Joins the head of a 1 kg children's robot to its torso, carries the main circuit board and lets 15 leads through. The head doesn't turn.

Datum: underside of the torso's deck, on the centre line, at the seam where front and rear shells part. Both shells close around the part.
- Deck: 2.2 mm thick at the seam. Its opening, and the one in the head's floor above, can follow the part's outline up to 40 x 28 mm.
- Head: two ribs at x = ±33 offer a rest at +13.4.
- Screw bosses with tips at the seam: head's at x = ±26, height +9.7, facing forward; torso's at x = ±26, height -6.1, facing back. Screws 2.6 mm.
- Board: underside at +26.8, holes for 2 mm screws at x = ±36, 20 mm before and 16 mm behind the seam.
- Lifted by the head: 40 N. Children twist the head, and drop the robot.
- 50,000 a year.

Lifting should not hang on screws. An upper flange of 80 x 50 mm rests on the head's ribs and a lower one of 64 x 36 mm catches under the deck. The spigot between them, 38 x 26 mm outside, is oblong, so a twist goes into the shells' openings. The upper flange is the weakest place: at 40 N, pulled centrally, 20 N x 14 mm on a strip of 26 x 2.07 mm (the groove's draft thins the 2.2 mm flange) is 15 MPa, even without ribs. I choose PC-ABS for toughness in drops, since a heavy head jerks at this piece.

It is injection moulded. Two slides form the groove between the flanges, so the spigot's ends taper 3° from the seam. A 1 mm radius joins spigot and flanges.

The upper flange doubles as the board's tray, with four bosses tied in by ribs. A web under it takes the head's screws. Open forks below take the torso's screws. The bore, about 33 x 22 mm, passes the leads.

CAD program (FreeCAD, mm):

```python
"""Neck."""

import math

import FreeCAD as App
import Part
from FreeCAD import Vector

WALL = 2.2
RIB = 1.3
DRAFT, CORE_DRAFT = 0.75, 0.6
CLEAR = 2.9
SMALL_BOSS = 4.2
SMALL_PILOT = 1.6
ROOT = 0.6
NECK, NECK_ROUND, NECK_TAPER, NECK_WALL, NECK_FLANGE = (38, 26), 3, 3, 2, (64, 36, 8)
NECK_CORNER = NECK_WALL / 2
DECK_Z = 125.6
TRAY_Z = 139
TRAY = (80, 50)
NECK_SCREW_X, NECK_SCREW_Z, NECK_TAB = 26, {"head": 135.3, "body": 119.5}, 4.5  # the tabs reach so far past their screws
MAIN_Z = 152.4
MAIN_SCREWS = [(s * 36, y) for y in (-20, 16) for s in (1, -1)]

ORIGIN = Vector(0, 0, 0)
X, Y, Z = Vector(1, 0, 0), Vector(0, 1, 0), Vector(0, 0, 1)


def slope(angle):
    return math.tan(math.radians(angle))


def make_boss(d, length, draft=DRAFT):
    """Round, d across at z = 0, growing by the draft over its length (shrinking, if the draft is negative)."""
    return Part.makeCone(d / 2, d / 2 + length * slope(draft), length)


def make_pilot(d, deep):
    """A cored hole for a thread-forming screw, from z = 0, with a lead-in and draft."""
    r = d / 2
    outline = Part.makePolygon([
        Vector(0, 0, 0),
        Vector(r + 0.3, 0, 0),
        Vector(r, 0, 0.3),
        Vector(r - deep * slope(CORE_DRAFT), 0, deep),
        Vector(0, 0, deep),
        Vector(0, 0, 0),
    ])
    return Part.Face(outline).revolve(ORIGIN, Z, 360)


def make_rect(wide, high, radius, z):
    """A centred rectangle at that height, with round corners if there is a radius."""
    x, y = wide / 2 - radius, high / 2 - radius
    corners = [Vector(x, y, z), Vector(-x, y, z), Vector(-x, -y, z), Vector(x, -y, z)]
    if not radius:
        return Part.makePolygon(corners + corners[:1])
    arcs = [Part.makeCircle(radius, c, Z, 90 * i, 90 * i + 90) for i, c in enumerate(corners)]
    edges = []
    for arc, following in zip(arcs, arcs[1:] + arcs[:1]):
        edges += [arc, Part.makeLine(arc.Vertexes[-1].Point, following.Vertexes[0].Point)]
    return Part.Wire(edges)


def make_block(wide, high, length, radius=0.0, draft=DRAFT):
    """A rib, pad or pocket, wide x high at z = 0 with corners of that radius, growing by the draft over its length."""
    ends = []
    for z, more in ((0, 0), (length, length * slope(draft))):
        ends.append(make_rect(wide + 2 * more, high + 2 * more, radius + more if radius else 0, z))
    return Part.makeLoft(ends, True, True)


def roots(part, z):
    """The edges round all that stands on the floor at that height."""
    level = [f for f in part.Faces if all(abs(v.Z - z) < 0.01 for v in f.Vertexes)]
    floor = max(level, key=lambda f: f.Area)
    inner = sorted(floor.Wires, key=lambda w: w.BoundBox.DiagonalLength)[:-1]
    return [e for w in inner for e in w.Edges]


def neck_core(z, length):
    """Square enough to key head and body; its ends taper from the seam, for the moulds."""
    half, deep = NECK[0] / 2, NECK[1] / 2
    corner = half - deep * slope(NECK_TAPER)
    points = [(half, 0), (corner, deep), (-corner, deep), (-half, 0), (-corner, -deep), (corner, -deep), (half, 0)]
    core = Part.Face(Part.makePolygon([Vector(x, y, z) for x, y in points])).extrude(Vector(0, 0, length))
    upright = [
        e for e in core.Edges
        if abs(e.CenterOfMass.z - z - length / 2) < 0.01 and abs(e.CenterOfMass.y) > 1
    ]
    return core.makeFillet(NECK_ROUND, upright)


def make_neck():
    """Keyed spigot."""
    tray, top = TRAY_Z - DECK_Z, MAIN_Z - DECK_Z
    upper, lower = (NECK_SCREW_Z[shell] - DECK_Z for shell in ("head", "body"))

    # under the tray, before the seam
    reach = NECK_SCREW_X + NECK_TAB
    web = Part.makeBox(2 * reach, WALL, 8, Vector(-reach, -WALL, upper + 0.8 - 4))
    web = web.fuse(Part.makeBox(
        2 * reach, WALL + 4 * NECK_CORNER, 1.5,
        Vector(-reach, -WALL - 2 * NECK_CORNER, tray + 0.1),
    )).removeSplitter()
    inside = [
        e for e in web.Edges
        if abs(e.CenterOfMass.x) < 0.01
        and -WALL - 0.01 < e.CenterOfMass.y < 0.01
        and abs(e.CenterOfMass.z - tray - 0.1) < 0.01
    ]
    web = web.makeFillet(NECK_CORNER, inside)
    for s in (1, -1):
        web = web.cut(Part.makeCylinder(CLEAR / 2, WALL, Vector(s * NECK_SCREW_X, 0, upper), -Y))

    # one half of it, between the flanges
    groove = make_block(TRAY[0] + 10, tray + 0.1, TRAY[1])
    groove = groove.rotated(ORIGIN, X, -90).translated(Vector(0, 0, tray / 2))
    groove = groove.cut(neck_core(-1, tray + 2))
    rims = [
        e for e in groove.Edges
        if all(abs(v.X) < NECK[0] / 2 + 0.1 and v.Y < NECK[1] / 2 + 0.1 for v in e.Vertexes)
        and abs(e.Vertexes[0].Z - e.Vertexes[-1].Z) < 1
    ]
    groove = groove.makeFillet(NECK_CORNER, rims)

    neck = make_block(*NECK_FLANGE[:2], tray + 1.5 * WALL, NECK_FLANGE[2], draft=0).translated(Vector(0, 0, -WALL))
    neck = neck.fuse(make_block(*TRAY, WALL, 6, draft=0).translated(Vector(0, 0, tray)))
    neck = neck.cut([groove, groove.rotated(ORIGIN, Z, 180)])
    neck = neck.fuse(web).removeSplitter()
    for s in (1, -1):  # forks under the flange, behind the seam
        fork = make_block(2 * NECK_TAB, WALL - 0.05, 3 - lower - WALL / 2, draft=0.5)
        neck = neck.fuse(fork.translated(Vector(s * NECK_SCREW_X, WALL / 2, lower - 3)))
    for x, y in MAIN_SCREWS:
        far, turn = math.hypot(x, y), math.degrees(math.atan2(y, x))
        rib = make_block(2 * far / 3, RIB, 4, draft=-DRAFT)
        rib = rib.translated(Vector(2 * far / 3, 0, tray + WALL)).rotated(ORIGIN, Z, turn)
        under = App.Placement(Vector(x, y, top), App.Rotation(Z, turn) * App.Rotation(X, 180)).toMatrix()
        neck = neck.fuse(rib)
        neck = neck.fuse(make_boss(SMALL_BOSS, top - tray - 1).transformed(under))
        neck = neck.cut(make_pilot(SMALL_PILOT, top - tray - WALL).transformed(under))
    neck = neck.removeSplitter()
    for z in (-WALL, tray + WALL):
        neck = neck.makeFillet(ROOT, roots(neck, z))

    r = CLEAR / 2
    for x in (NECK_SCREW_X, -NECK_SCREW_X):
        right, left = Vector(x + r, -5, lower), Vector(x - r, -5, lower)
        down = Vector(0, 0, -6)
        slot = Part.Wire([
            Part.Arc(right, Vector(x, -5, lower + r), left).toShape(),
            Part.makeLine(left, left + down),
            Part.makeLine(left + down, right + down),
            Part.makeLine(right + down, right),
        ])
        neck = neck.cut(Part.Face(slot).extrude(Vector(0, 10, 0)))
    pocket = make_block(NECK[0] - 2 * NECK_WALL - 1.2, NECK[1] - 2 * NECK_WALL - 0.4, top, NECK_ROUND - 1)
    return neck.cut(pocket.translated(Vector(0, 0, -WALL)))


result = make_neck()
Part.show(result)
```
